A fork in the milling head shifts the spindle's range gears up and down by 38 mm. It runs on an upright, ground steel rod of 15.96 mm diameter, and we need the bearing between the two. The fork's pad is 30 mm thick and has a 24 mm hole for it. The lever's pin pushes the fork with about 0.9 kN near mid-stroke, where the teeth meet, but the gears resist on a line about 125 mm away from that push, so the fork tries to tilt on its rod. It must never jam; reckon with a friction of 0.15. A gear turns 34 mm below the pad. Above the pad, 90 mm are free in the highest position. Oil is sprayed about the room. One goes into each of 150 machines a year.

A guide jams when it is shorter than twice the friction times the offset of the forces: 2 x 0.15 x 125 = 38 mm. The 30 mm pad alone would stick. The sleeve is 60 mm long and leaves a good margin.

Its lower half, 24.06 mm in diameter, is pressed into the pad. The upper half is 28 mm thick and stands on top of it, where there is room; below, it would come near the gear. The step between them sits on the pad and fixes the depth.

Tilting loads the ends of the bore most: 0.9 kN x 125 mm x 6 / (16 x 60 x 60) = 12 N/mm2. Tin bronze CuSn12 carries that at slow, oiled strokes, and doesn't score the steel rod.

The sleeve is turned from bar, with its bore left at 15.8 mm. The press fit closes the bore inside the pad by about 0.03 mm, so it is reamed to 16 mm only once the sleeve sits in the fork, which gives 0.04 mm of play on the rod. More play would let the fork lean.

The model, in FreeCAD:

```python
"""Fork sleeve."""

import FreeCAD as App
import Part
from FreeCAD import Vector

PRESS = 0.03
FORK_PAD = 30


def stepped(start, steps, edge=0.5):
    """A shaft from start through (diameter, end of that step), with both ends chamfered."""
    profile, z = [], start
    for d, end in steps:
        profile += [(d / 2, z), (d / 2, end)]
        z = end
    first, last = steps[0][0] / 2, steps[-1][0] / 2
    points = [(0, start), (first - edge, start), (first, start + edge), *profile[1:-1], (last, z - edge), (last - edge, z), (0, z), (0, start)]
    face = Part.Face(Part.makePolygon([Vector(r, 0, h) for r, h in points]))
    return face.revolve(Vector(0, 0, 0), Vector(0, 0, 1), 360)


sleeve = stepped(-FORK_PAD, [(24 + 2 * PRESS, 0), (28, FORK_PAD)])
sleeve = sleeve.cut(Part.makeCylinder(16 / 2, 2 * FORK_PAD, Vector(0, 0, -FORK_PAD)))

result = sleeve
Part.show(result)
```
